In a powered walking trainer the user's feet push the whole machine along, so what lies between footplate and floor must not slip. Please design that layer.

The footplate is flat aluminium. Seen from below, its walking outline is symmetrical, 236 mm long, 100 mm wide at the heel and about 105 mm at the ball of the foot, with rounded corners. The underside has open pockets 20 mm wide and up to 86 mm long, which must be closed against dirt.

One foot may carry the full 1,000 N of a user, rolling from heel to toe at up to 30 strides a minute. Floors are indoor: wood, vinyl or tile, and must not be scratched. The layer has to be replaceable when worn. We make 150 machines a year, with two feet each.

Grip without marking the floor points to rubber, in a non-marking grade: common black sheet can streak or stain vinyl. A flat piece is enough, so I die-cut it from 5 mm sheet. That needs only a simple knife tool, where a moulded sole would need a mould for 300 pieces a year.

The outline follows the footplate's walking area exactly: 236 mm long, with R20 heel corners and R30 at the toe. No edge stands out to catch, and no metal edge reaches the floor. Since the outline is symmetrical, one piece serves both feet.

The sheet is plain on both sides. Its upper face is glued to the plate all round the pockets, and so closes them. If only a tenth of a 236 × 100 mm area bears during the roll, 1,000 N makes about 0.4 MPa. At that pressure 5 mm of rubber is too soft to bridge the 20 mm pockets: with a modulus of 4 MPa, as at some 60 Shore A, it would sag over 3 mm. So the metal round them carries the load. Where three pockets lie abreast, only 40 of the 100 mm are metal, which makes about 1.1 MPa and squeezes the rubber there by about 1.3 mm. On a flat floor it can't sag further than that into the pockets, so 5 mm is enough. A worn sole is peeled off and a new one glued on.

The part in build123d (millimetres):

```python
"""Sole."""

import math
from build123d import *

FOOT_HALF = 50
SOLE_T = 5
HEEL = -76
HEEL_R = 20
FOOT_OUTLINE = ((FOOT_HALF, HEEL, HEEL_R), (FOOT_HALF, 70, 0), (53, 112, 60), (38, 160, 30))
Z = Vector(0, 0, 1)


def both_halves(half):
    return [*half, *[(-x, *rest) for x, *rest in reversed(half)]]


def closed(turns):
    """A face from the (start, tangent, end) of its corner arcs, with straight lines between them."""
    edges = []
    for (a, way, b), (c, _, _) in zip(turns, turns[1:] + turns[:1]):
        if (b - a).length > 1e-6:
            edges.append(Edge.make_tangent_arc(a, way, b))
        if (c - b).length > 1e-6:
            edges.append(Edge.make_line(b, c))
    face = Face(Wire(edges))
    return face if face.normal_at().Z > 0 else -face


def outline(*points, inset=0):
    """A polygon of corners (x, y) or (x, y, radius). An inset needs them counter-clockwise."""
    spots, turns = [Vector(p[0], p[1]) for p in points], []
    for k, (point, spot) in enumerate(zip(points, spots)):
        come, go = (spot - spots[k - 1]).normalized(), (spots[(k + 1) % len(spots)] - spot).normalized()
        bend = math.atan2(come.cross(go).Z, come.dot(go))
        radius = point[2] - math.copysign(inset, bend) if point[2:] and point[2] else 0
        spot = spot + Z.cross(come + go) * (inset / (1 + come.dot(go)))
        reach = radius * abs(math.tan(bend / 2))
        turns.append((spot - come * reach, come, spot + go * reach))
    return closed(turns)


def slab(face, low, high, plane=Plane.XY, mode=Mode.ADD):
    """Extrudes a face on the plane between two heights."""
    extrude(plane.offset(low) * face, high - low, dir=plane.z_dir, mode=mode)


with BuildPart() as sole:
    slab(outline(*both_halves(FOOT_OUTLINE)), 0, SOLE_T)

result = sole.part
```
